Closing plate for the small operator's head on a robot's mast, 200 a year. Behind it sit a touchscreen, a computer board and a speaker, which give off about 5 W together.

The head is a box of 265 x 180 with R30 corners, its wall 2 thick; take its centre as datum. M4 threads lie at x ±122.5, y ±53, in strips welded inside the box, so they may stray by a few tenths. The speaker is 40 square, at the centre, about 20 behind the plate, and has to be heard. The plate faces forward and leans 20 degrees downward, in full view of guests.

A hotel technician takes it off to reach the board. Nothing of 12.5 diameter may get in.

Sound and warm air both need openings, and one pattern serves for both: 14 slots of 35 x 5 in seven rows, about 24 cm2 in all. The middle rows lie over the speaker. At 5 wide the slots keep a 12.5 ball out, and because the plate leans downward, drops that fall on the head run past them.

The plate is flat, 265 x 180 with R30 corners, so it covers the edge of the box's wall and needs no folded rim. DC01 at 1.5 is stiff enough between four screws. It is laser cut and powder coated by itself, because it must come off.

The screw holes are 5 wide for M4, which takes up the scatter of the welded strips and lets the edge be lined up with the box.

The model, in CadQuery:

```python
"""Head cover."""

import cadquery as cq

SHEET_T = 1.5  # housing, trays, bezels and covers
LOOSE = {3: 4, 4: 5, 6: 7.5}  # holes that face a welded part take up its scatter
VENT = (35, 5)
VENT_PITCH = (47, 13)
HEAD_W = 265
HEAD_H = 180
HEAD_R = 30
HEAD_PITCH, HEAD_ROWS = (245, 106), (1, 2, 3, 2, 3, 2, 1)


def vents(rows, at=(0, 0)):
    """Middles of slots, so many in each row."""
    return [(at[0] + (i - (n - 1) / 2) * VENT_PITCH[0], at[1] + (j - (len(rows) - 1) / 2) * VENT_PITCH[1]) for j, n in enumerate(rows) for i in range(n)]


result = (
    cq.Workplane("XY")
    .rect(HEAD_W, HEAD_H)
    .extrude(SHEET_T)
    .edges("|Z")
    .fillet(HEAD_R)
    .cut(cq.Workplane("XY").pushPoints(vents(HEAD_ROWS)).slot2D(*VENT).extrude(SHEET_T))
    .cut(cq.Workplane("XY").rarray(*HEAD_PITCH, 2, 2).circle(LOOSE[4] / 2).extrude(SHEET_T))
)
```
